Six loose parts, each up to 25 mm across and 80 mm tall and together 0.15 kg, ride upright in a drone's round cup and must not slide or knock together when it tilts or lands at 3 g. The insert that keeps them apart is stuck to the cup's flat floor, 143 mm across, and has to go in through a neck 132.8 mm wide; ten are needed a year, for dry indoor use.

The parts vary in size, so soft foam with round nests suits them better than a rigid rack. I build it up 70 mm deep from seven equal discs, cut by laser from self-adhesive foam, 10 mm thick, which needs no tool and no separate glue. I take a light foam, of 30 kg/m³, so that the 0.67 litres of it weigh 20 g.

Six nests on a circle leave room for one more in the middle, so there are seven, each 30 mm across. That gives a 25 mm part 5 mm of room for fingers and stops its foot from sliding further. With the circle at 42 mm radius, 12 mm of foam is left between nests and 11 mm at the edge. The nests go right through, so the parts stand on the firm floor and keep the full height above them.

The discs are 136 mm across. They are put in one by one and stuck on each other with their nests in line. Each is squeezed by about 3 mm to pass the neck, then lies flat with 3.5 mm to spare all round, or 0.8 mm at the very top, where the cup narrows toward its neck.

One disc alone does not meet the brief: an 80 mm part tips in it at about 0.3 g sideways (12.5 mm of half width against 40 mm up to its middle). With the cup held at a tilt of about 17°, the tallest parts topple, slim ones sooner, and knock against their neighbours. Foam 50 mm deep reaches above their middle, but the top of a very slim one still leans 11 mm past the edge of its nest, and two that lean toward each other meet across the 12 mm between nests. In 70 mm of foam, an 80 mm part stands only 10 mm above it, and however slim it is, it leans less than 10 × 30 / 70 = 4.3 mm past the edge of its nest. Two that lean toward each other take up less than 9 of the 12 mm between nests. Parts too short to grip are tipped out.

The part in build123d (millimetres):

```python
"""Liner. Foam with seven nests, which keeps the load from sliding."""

from math import cos, radians, sin
from build123d import *

LINER_D, LINER_T, NEST_D, NEST_R = 136, 70, 30, 42              # seven discs of 10 mm foam, stuck on each other


def turned(x, y, angle):
    a = radians(angle)
    return x * cos(a) - y * sin(a), x * sin(a) + y * cos(a)


NESTS = [(0, 0), *(turned(NEST_R, 0, 60 * i) for i in range(6))]

with BuildPart() as liner:
    with BuildSketch():
        Circle(LINER_D / 2)
        with Locations(*NESTS):
            Circle(NEST_D / 2, mode=Mode.SUBTRACT)
    extrude(amount=LINER_T)

result = liner.part
```
